A 50 mm pin joins the rod of an electric cylinder to a cast fork, and must not work its way out as the joint swings. This piece secures its free end. The pin ends flush with a machined face on the fork, 76 mm across, and has an M10 thread in its middle, 22 mm deep. On one of the two joints a cast rib passes only 12 mm from that face, and castings scatter by 1.5 mm. The cylinder's force runs across the pin, so little of it reaches this piece. It has to come off with hand tools after years in brick dust; 200 a year are needed.

The passing rib decides the shape. A cap with a normal screw head on top would be too high, so the screw is countersunk and ends flush.

An M10 countersunk head is 22.4 mm across. In a thickness of 8 mm its cone leaves 2.3 mm of straight hole below, and 4 mm remain to the rib, more than the castings' scatter.

The cap is 70 mm in diameter. It overlaps the 50 mm pin by 10 mm all round, so the pin can't pass, and it still drops into the 76 mm face. The rim is 5 mm thick, with a raised middle of 54 mm for the screw's cone.

With so little load, C45 bar is ample. The cap is turned, drilled, countersunk and parted off, and its back is then faced. Zinc plating keeps it from rusting fast.

The part in CadQuery (millimetres):

```python
"""Rod pin cap."""

import cadquery as cq

CLEARANCE = {4: 4.5, 5: 5.5, 6: 6.6, 8: 9, 10: 11, 16: 17.5}
EDGE = 1  # lead-in chamfers
CAP_THICK = 8
ROD_PIN_D = 50
ROD_PIN_HEAD = 70

result = (
    cq.Workplane("XY")
    .circle(ROD_PIN_HEAD / 2)
    .extrude(CAP_THICK - 3)
    .faces("<Z or >Z")
    .edges()
    .chamfer(EDGE)
    .faces(">Z")
    .workplane()
    .circle((ROD_PIN_D + 4) / 2)
    .extrude(3)
    .faces(">Z")
    .edges()
    .chamfer(EDGE)
    # for an ISO 10642 screw
    .faces(">Z")
    .workplane()
    .cskHole(CLEARANCE[10], 2 * 1.12 * 10, 90)
)
```
